This piece hangs a press platen on its screw, in full view. Heights are from the top of the platen's boss, which is 53.5 mm across and tapped M36 x 1.5, 14 mm deep.

A ring in two loose halves, 27 mm outside and 5 mm thick, sits on the screw with its top at -7.5 mm. The piece must keep the halves together and lift by them, with 0.5 to 1 mm of end play. It goes on over the screw's 20 mm foot and 20.5 mm shank. The platen tilts at least 1° on a ball centred at -9 mm.

When the press opens fully, the piece stops against a bronze nut with a 27.4 mm chamfered mouth and a face out to 32 mm, with up to 21 kN. The ring may then drag on it with 22 N m, in the loosening direction. Owners remove it for greasing, with under half a turn of swing between the frame's legs. 1,000 a year.

No screw heads should show, so the collar is one closed piece: a 56.5 mm flange, 5 mm thick, on a 10 mm M36 x 1.5 spigot. It is tightened to 25 N m against the ring's 22 N m drag, and its friction on the nut's face helps to hold it.

A recess in the spigot, 27.5 mm across, holds the ring's halves together. Its ceiling is at -6.8 mm, which gives 0.7 mm of end play.

The 21.2 mm bore passes foot and shank. It leaves 0.35 mm round the shank, 14 mm above the ball's centre, so the platen can tilt 1.4°.

On top, a raised ring 26 mm across enters the nut's mouth, and the flat round it takes the stop. Four 4.2 mm holes on a 42 mm circle suit a face pin spanner; four, because the legs allow less than half a turn.

It is turned from free-cutting steel 11SMnPb30, with a relief behind the thread so that the flange seats, then nickel plated with the thread masked.

The part in FreeCAD (millimetres):

```python
"""Collar."""

import FreeCAD as App
import Part
from FreeCAD import Vector

FOOT_H = 8.5
SPLIT_D = 27
SPLIT_T = 5
THREAD_RELIEF = 2.65
BOSS_Z = 37
SOCKET_Z = 13
CUP_FLOOR = 3
COLLAR_D, COLLAR_T, COLLAR_R, COLLAR_RINGS, RING_STEP = 56.5, 5, 1.5, (13, 24), 0.5
SPIGOT_D = 36
SPIGOT_CORE = 33.7
SPIGOT_LEAD_IN = 1
COLLAR_BORE = 21.2
END_PLAY = 0.7
SPIGOT_L, RECESS_D = 10, SPLIT_D + 0.5  # a recess in the spigot keeps the ring's halves in the neck
RECESS_Z = SOCKET_Z + CUP_FLOOR + FOOT_H + SPLIT_T + END_PLAY - BOSS_Z
PIN_HOLES, PIN_HOLE_D, PIN_CIRCLE = 4, 4.2, 42

rings = [(r + RING_STEP * j, COLLAR_T - RING_STEP * (k + j)) for k, r in enumerate(COLLAR_RINGS) for j in (0, 1)]
profile = [
    (0, -SPIGOT_L),
    (SPIGOT_D / 2 - SPIGOT_LEAD_IN, -SPIGOT_L),
    (SPIGOT_D / 2, SPIGOT_LEAD_IN - SPIGOT_L),
    (SPIGOT_D / 2, -THREAD_RELIEF),
    (SPIGOT_CORE / 2, -THREAD_RELIEF),
    (SPIGOT_CORE / 2, 0),
    (COLLAR_D / 2, 0),
    (COLLAR_D / 2, rings[-1][1]),
    *rings[::-1],
    (0, COLLAR_T),
]

outline = Part.makePolygon([Vector(x, 0, z) for x, z in profile + profile[:1]])
body = Part.Face(outline).revolve(Vector(0, 0, 0), Vector(0, 0, 1), 360)

rim = [
    e
    for e in body.Edges
    if isinstance(e.Curve, Part.Circle)
    and abs(e.Curve.Radius - COLLAR_D / 2) < 1e-4
    and e.Curve.Center.z > COLLAR_T / 2
]
body = body.makeFillet(COLLAR_R, rim)

bottom = -SPIGOT_L - 1
through = COLLAR_T + 1 - bottom
holes = [
    Part.makeCylinder(COLLAR_BORE / 2, through, Vector(0, 0, bottom)),
    Part.makeCylinder(RECESS_D / 2, RECESS_Z - bottom, Vector(0, 0, bottom)),
]
for i in range(PIN_HOLES):
    pin_hole = Part.makeCylinder(PIN_HOLE_D / 2, through, Vector(PIN_CIRCLE / 2, 0, bottom))
    holes.append(pin_hole.rotated(Vector(0, 0, 0), Vector(0, 0, 1), i * 360 / PIN_HOLES))

for hole in holes:
    body = body.cut(hole)

result = body
Part.show(result)
```
